The measuring head has two upright side plates and a roof with an emergency stop on it. This part holds the plates apart and carries the roof. The datum is the roof's underside.

- Side plates: aluminium, 6.35 mm thick, inner faces 127 mm apart. Each has two 6.6 mm holes, one above the other, 14.7 and 54.7 mm below the datum.
- Roof: 6.35 mm thick, two 6.6 mm holes in line with those, 30 mm to each side of the middle.
- Screws are M6 × 16 throughout.
- A 4 mm cable crosses below, its middle 77.8 mm under the datum.
- Load: a hand striking the stop button with 250 N, 51 mm off the line of holes. The side plates must not lean.
- The head travels on a slide, so low mass helps.
- Six a year.

Three plates meet here, and each needs threads in its own direction. A solid bar gives them all without welding, so the tie is milled from 6061, which keeps it light.

It is 127 mm long between the side plates and 68.7 mm high. That height takes both screws of each plate, 40 mm apart, so the joint resists leaning as a frame corner does. Below it 7 mm remains to the cable.

The bar is 25 mm thick. When the button is struck, the roof tips about the bar's edge, 12.5 mm from its screws and 38.5 mm from the blow: 250 × 38.5 / 12.5 / 2 = 385 N on each, little for an M6.

All six threads are 14 mm deep; the screws use 9.7 mm. The threads from the ends stop well short of those from the top, which lie 33.5 mm in from each end. The ends are milled parallel, since they set the distance between the plates. The tie is painted.

The part in OpenSCAD (millimetres):

```openscad
// Head tie. z = 0 is its underside and z points up; the datum, the roof's underside, lies at z = 68.65. y runs from side plate to side plate.

$fn = 96;
eps = 0.01;

T6 = 6.35;
ARM_TUBE = 127;
PITCH = 1;  // M6

HEAD_TOP = 1275;
HEAD_TIE = 25;
HEAD_TIE_BOTTOM = 1200;
HEAD_TIE_SCREWS = [1214, 1254];
ROOF_SCREWS = [[0, -30], [0, 30]];

half = ARM_TUBE / 2;
height = HEAD_TOP - T6 - HEAD_TIE_BOTTOM;

// A blind tapped hole down from z = 0, with its core drilled two pitches deeper.
module tap_blind(size, depth) {
    core = (size - PITCH) / 2;
    floor_z = depth + 2 * PITCH;
    rotate_extrude()
        polygon([
            [0, eps], [size / 2, eps], [size / 2, -depth],
            [core, -depth], [core, -floor_z], [0, -floor_z - 0.6 * core]
        ]);
}

module head_tie() {
    difference() {
        translate([-HEAD_TIE / 2, -half, 0])
            cube([HEAD_TIE, 2 * half, height]);

        for (side = [0, 180], z = HEAD_TIE_SCREWS)
            rotate([0, 0, side])
                translate([0, -half, z - HEAD_TIE_BOTTOM])
                    rotate([90, 0, 0])
                        tap_blind(6, 14);

        for (p = ROOF_SCREWS)
            translate([p[0], p[1], height])
                tap_blind(6, 14);
    }
}

head_tie();
```
